The rear end of a servo motor (6,000 a year, 115 °C) carries a bearing under 195 N across and 90 N of spring force, and encloses the wiring. With z = 0 on the housing's end, z rearward and y up from the axis, it meets a 102 mm bore; M5 threads at radius 60 at 30, 150, 240 and 300 degrees; a bearing 47 x 14 from z = -13, with a 2.2 mm spring behind; and resin ending at z = -8.4 round a 57 mm mouth. The shaft's 14 mm stub passes through on the axis to an encoder 50 mm across, which lies from z = 9.8 to 31.8. Winding headers 12 x 14 and 5.5 x 11 pass at radius 37, at -15 and 165 degrees; M3 encoder anchors lie at (0, ±34), z = 8.5; cable sockets sit at y = 57, x = ±20.5, z = 17.5, with M3 screws on a 22.6 mm square; a cover closes z = 32 with M4 screws at (±51.3, ±18.5); the leads need two clips and an earth point.

One A380 die casting gives the chamber, bearing hub, windows and posts together. Spigot and bearing seat are then turned in one chucking, and the cover face and socket pad are milled.

The hub is 55 mm across and reaches 4.6 mm into the resin's 57 mm mouth, which saves length. Its bore is 47.02 mm, so the bearing can slide under the spring, whose floor lies at z = 3.2. The spigot is 7 mm long, clear of the resin, and has an O-ring groove.

The windows are 15 x 22 and 12 x 19 mm, so the shield passes over the headers and comes off without cutting a lead. Posts that end at z = 8.5 carry the encoder's anchors. Three more, ending at z = 14, take the clips and the earth screw.

Each socket has a 14 mm hole for its leads. Thick places beside the chamber are cored from the housing's side.

The part in CadQuery (millimetres):

```python
"""Rear shield."""

import math
import cadquery as cq

SQUARE = 114
HALF = SQUARE / 2
STOCK = 0.5  # on the machined faces of the die castings
LEAD_IN = 0.5
FLANGE_T = 12
BODY_SCREW_CIRCLE = 120
SPIGOT_L, SPIGOT_WALL, SPIGOT_PLAY = 7, 4, 0.06
GLAND_DEPTH = 1.2
GLAND_W = 2
HOUSING_L = 208
HOUSING_END_AT = FLANGE_T + HOUSING_L
FLAT = 35.5  # half the width of each flat side
CHANNEL_R, TOP_EDGE_R, SIDE_EDGE_R = 12, 3, 1  # the housing's channels and edges, which the plate follows
REAR_SCREW_TURNS = (30, 150, 240, 300)
STATOR_D = 102
HEADER_R, POWER_TURN, SIGNAL_TURN = 37, -15, 165
REAR_BEARING, REAR_BEARING_AT = (20, 47, 14, 28.6), 207  # 6204
FLOAT_PLAY = 0.02
WAVE_H = 2.2
SHIELD_L, SHIELD_PLATE, SHIELD_WALL, SHIELD_LEDGE, SHIELD_DRAFT = 32, 4, 3, 0.3, 0.5
BEVEL_TOP, BEVEL_FOOT, LOBE = 41.4, 49.7, 24.5
CHEEK, CHEEK_RAMP, CHEEK_FALL, SKIRT = 17.5, 1.5, 1, 30
CHAMBER = [(20.5, -52.7, 2.5), (20.5, -48, 3), (45.2, -23.3, 3), (45.2, -12.4, 5), (52.7, -12.4, 2),
           (52.7, 12.4, 2), (45.2, 12.4, 5), (45.2, 23.3, 3), (28.5, 43, 3), (28.5, 52.5, 2.5),
           (12.4, 52.5, 2), (12.4, 47.8, 2), (6, 47.8, 2), (6, 52.5, 2)]  # two ribs keep the inner connector screws' holes blind
REAR_HUB_D, DOME_H, STUB_HOLE = 55, 5.7, 26
REAR_HUB_L = HOUSING_END_AT - REAR_BEARING_AT
SPRING_FLOOR = REAR_BEARING_AT + REAR_BEARING[2] + WAVE_H - HOUSING_END_AT
WINDOWS, WINDOW_CORNER = {POWER_TURN: (15, 22), SIGNAL_TURN: (12, 19)}, 2.5
SHIELD_CORES = [((49.5, -26.5), 7.5, 24), ((51.4, -18), 4.8, 16), ((51.2, 18.8), 4.8, 16)]  # place, diameter and depth
BUSH_D = 16
BUSH_T = 1
POST_D, POST_H = 8, 14
EARTH_R = 44
EARTH_TURN = 9
CLIP_POST_R, CLIP_TURNS = 42, (38, 142)
SMALL_THREAD_L, SMALL_HOLE_L = 8.5, 10.5  # M4 holes
PAD_THREAD_L, PAD_HOLE_L = 6.5, 7.5  # M3 holes
COVER_SCREWS = [(x, y) for x in (51.3, -51.3) for y in (18.5, -18.5)]
TETHER_R = 34
TETHER_POST_H = 8.5
SWIVEL_AT, SWIVEL_SIDE = 237.5, 20.5
BASE_PITCH = 22.6
BASE_BORE = 14
TAP_DRILL = {3: 2.5, 4: 3.3, 5: 4.2, 8: 6.8}
CLEARANCE = {3: 3.4, 4: 4.5, 5: 5.5}


def turned(x, y, degrees):
    c, s = math.cos(math.radians(degrees)), math.sin(math.radians(degrees))
    return x * c - y * s, x * s + y * c


def polar(radius, degrees):
    return turned(radius, 0, degrees)


def lean(height, degrees):
    return height * math.tan(math.radians(degrees))


REAR_SCREWS = [polar(BODY_SCREW_CIRCLE / 2, a) for a in REAR_SCREW_TURNS]
CLIP_POSTS = [polar(CLIP_POST_R, a) for a in CLIP_TURNS]
EARTH_POST = polar(EARTH_R, EARTH_TURN)
TETHER_POSTS = [(0, TETHER_R), (0, -TETHER_R)]
BASE_SCREWS = [(x * BASE_PITCH / 2, y * BASE_PITCH / 2) for x in (-1, 1) for y in (-1, 1)]


def outline(corners):
    """A sketch through corners (x, y) or (x, y, radius)."""
    points = [c[:2] for c in corners]
    sketch = cq.Sketch().polygon(points + points[:1])
    for corner in corners:
        if len(corner) > 2:
            nearest = cq.selectors.NearestToPointSelector((*corner[:2], 0))
            sketch = sketch.reset().vertices(nearest).fillet(corner[2])
    return sketch.reset()


def revolved(corners):
    """A round piece, from half its section through corners (radius, z)."""
    return cq.Workplane("XZ").placeSketch(outline(corners)).revolve(360, (0, 0, 0), (0, 1, 0))


def ruled(start, end, height):
    """A body with straight walls from one outline at z = 0 to another at height."""
    far = outline(end).moved(cq.Location(cq.Vector(0, 0, height)))
    return cq.Workplane("XY").placeSketch(outline(start), far).loft(ruled=True)


def inset(corners, distance):
    """Counterclockwise corners (x, y, radius) moved inward, with their roundings concentric."""
    moved = []
    for before, (x, y, r), after in zip(corners[-1:] + corners[:-1], corners, corners[1:] + corners[:1]):
        a = math.atan2(y - before[1], x - before[0])
        b = math.atan2(after[1] - y, after[0] - x)
        k = distance / (1 + math.cos(b - a))
        moved.append((x - k * (math.sin(a) + math.sin(b)), y + k * (math.cos(a) + math.cos(b)),
                      r - distance if math.sin(b - a) > 0 else r + distance))
    return moved


def drafted(corners, height, angle):
    """An outline drawn out along Z by height, up or down, with walls that lean in by angle."""
    return ruled(corners, inset(corners, lean(abs(height), angle)), height)


def both_sides(corners):
    return corners + [(-c[0], *c[1:]) for c in reversed(corners)]


def top_and_bottom(corners):
    return [(c[0], -c[1], *c[2:]) for c in reversed(corners)] + corners


def rounded_rectangle(length, width, radius):
    return [(x * length / 2, y * width / 2, radius) for x, y in ((1, 1), (-1, 1), (-1, -1), (1, -1))]


def copies(shape, places, z=0):
    """Copies of a shape at places (x, y), all at height z."""
    return cq.Workplane("XY").newObject([shape.moved(cq.Location(cq.Vector(x, y, z))) for x, y in places])


def tapped_hole(size, thread, depth):
    """The room of a tapped hole that runs from z = 0 downward."""
    core = TAP_DRILL[size] / 2
    return revolved([(0, 0), (size / 2, 0), (size / 2, -thread), (core, -thread), (core, -depth), (0, -depth - lean(core, 20))]).val()


def spigot_line(diameter, root, way):
    """A spigot with its O-ring groove and lead-in, as (radius, z) from its root to its tip."""
    r, groove = (diameter - SPIGOT_PLAY) / 2, diameter / 2 - GLAND_DEPTH
    near, far = (SPIGOT_L - GLAND_W) / 2, (SPIGOT_L + GLAND_W) / 2
    line = [(r, 0), (r, near), (groove, near), (groove, far), (r, far), (r, SPIGOT_L - 2 * LEAD_IN), (r - LEAD_IN, SPIGOT_L)]
    return [(radius, root + way * z) for radius, z in line]


def housing_corners():
    channel = [(HALF, FLAT, SIDE_EDGE_R), (FLAT, FLAT, CHANNEL_R), (FLAT, HALF, TOP_EDGE_R)]
    return both_sides(top_and_bottom(channel))


def shield_corners(inset, skirt, top):
    """The bevelled outline of the rear shield: foot, skirt, raised cheek, screw lobe, bevel and connector pedestal."""
    side, flat = HALF - SHIELD_LEDGE - inset, FLAT - SHIELD_LEDGE - inset
    lobe, foot = LOBE - inset, BEVEL_FOOT - inset / 2
    return both_sides([
        (lobe, -side, 3), (lobe, -foot, 4), (lobe + foot - skirt, -skirt, 3), (side - CHEEK_FALL, -skirt, 3),
        *top_and_bottom([(side, CHEEK - inset), (side - CHEEK_FALL, CHEEK + CHEEK_RAMP - inset)]),
        (side - CHEEK_FALL, lobe, 3), (foot, lobe, 4), (flat, BEVEL_TOP - inset / 2, 2), (flat, top, 2)])


def shield_casting():
    """The rear shield as it leaves the die, parted at the face that meets the housing."""
    face, end, pad = -STOCK, SHIELD_L + STOCK, HALF + 0.3
    spigot, hub, seat = STATOR_D / 2, REAR_HUB_D / 2, REAR_BEARING[1] / 2
    inner = spigot - SPIGOT_WALL
    plate = [(x, pad + SHIELD_DRAFT + SHIELD_LEDGE, 2) if y == HALF else (x, y, r) for x, y, r in housing_corners()]
    chamber = drafted(both_sides(CHAMBER), SHIELD_WALL - end, 1.8).faces("<Z").edges().fillet(1)
    body = ruled(shield_corners(0, FLAT - 0.5, pad + SHIELD_DRAFT), shield_corners(SHIELD_DRAFT, SKIRT, pad), end - SHIELD_PLATE)
    casting = (
        drafted(plate, SHIELD_PLATE - face, 2.3).translate((0, 0, face))
        .union(body.translate((0, 0, SHIELD_PLATE)))
        .cut(chamber.translate((0, 0, end)))
    )
    # Spigot, wall and bearing hub
    casting = (
        casting
        .cut(cq.Workplane("XY").circle(inner + 1).extrude(-2))
        .cut(cq.Workplane("XY").circle(seat + 1).extrude(2 * SHIELD_WALL, both=True))
        .union(revolved([
            (STUB_HOLE / 2 + 0.3, SPRING_FLOOR - STOCK), (seat - 0.9, SPRING_FLOOR - STOCK), (seat - 0.3, -REAR_HUB_L), (hub - 0.3, -REAR_HUB_L, 1),
            (hub + 0.3, 0, 1.2), (inner, 0, 1.2), (inner + 0.5, -SPIGOT_L), (spigot + 0.3, -SPIGOT_L), (spigot + 0.6, face), (inner, SHIELD_WALL),
            (hub, SHIELD_WALL, 1), (hub - 1, DOME_H, 1), (STUB_HOLE / 2, DOME_H)]))
    )
    # Windows for the stator's two headers
    for turn, size in WINDOWS.items():
        window = drafted(rounded_rectangle(*size, WINDOW_CORNER), DOME_H, -4)
        casting = casting.cut(window.rotate((0, 0, 0), (0, 0, 1), turn).translate((*polar(HEADER_R, turn), face)))
    # Skirts and screw lobes are cored out from the housing's side
    for place, d, depth in SHIELD_CORES:
        core = cq.Solid.makeCone(d / 2, d / 2 - lean(depth, 3.5), depth)
        casting = casting.cut(copies(core, both_sides([place]), face))
    lead = cq.Solid.makeCone(0.9, 1.4, SMALL_THREAD_L - 1)
    casting = casting.cut(copies(lead, COVER_SCREWS, end - (SMALL_THREAD_L - 1)))  # cored leads for the drill
    # Posts for the tether, the cable clips and the earth lead
    for places, height in ((TETHER_POSTS, TETHER_POST_H), ([*CLIP_POSTS, EARTH_POST], POST_H)):
        post = cq.Solid.makeCone(POST_D / 2 + 0.6, POST_D / 2, height - 1)
        casting = casting.union(copies(post, places, 1))
    return casting


def pad_places():
    """Where the swivel axes meet the pedestal, as (x, z) of the rear shield."""
    return [(side * SWIVEL_SIDE, SWIVEL_AT - HOUSING_END_AT) for side in (1, -1)]


seat = (REAR_BEARING[1] + FLOAT_PLAY) / 2
m3, m4 = tapped_hole(3, PAD_THREAD_L, PAD_HOLE_L), tapped_hole(4, SMALL_THREAD_L, SMALL_HOLE_L)
machined = cq.Workplane("XY").box(2 * SQUARE, 2 * SQUARE, 2 * SQUARE).translate((0, HALF - SQUARE, SHIELD_L - SQUARE))
shield = (
    shield_casting()
    .intersect(machined)
    .cut(revolved([(SQUARE, 0), *spigot_line(STATOR_D, 0, -1), (SQUARE, -SPIGOT_L - 1)]))
    .cut(revolved([(0, SPRING_FLOOR), (seat, SPRING_FLOOR), (seat, 2 * LEAD_IN - REAR_HUB_L), (seat + LEAD_IN, -REAR_HUB_L), (0, -REAR_HUB_L)]))
    .cut(cq.Workplane("XY").pushPoints(REAR_SCREWS).circle(CLEARANCE[5] / 2).extrude(SHIELD_PLATE, both=True))
    .cut(cq.Workplane("XY").pushPoints(TETHER_POSTS).circle(3 / 2).extrude(TETHER_POST_H, both=True))
    .cut(copies(m4, COVER_SCREWS, SHIELD_L))
    .cut(copies(m4, [*CLIP_POSTS, EARTH_POST], POST_H))
)
pad_room = (
    cq.Workplane("XY").circle(BASE_BORE / 2).extrude(-(PAD_HOLE_L + 1))
    .union(cq.Workplane("XY").circle(BUSH_D / 2).extrude(-BUSH_T))
    .union(copies(m3, BASE_SCREWS))
    .rotate((0, 0, 0), (1, 0, 0), -90)
)
for x, z in pad_places():
    shield = shield.cut(pad_room.translate((x, HALF, z)))

result = shield
```
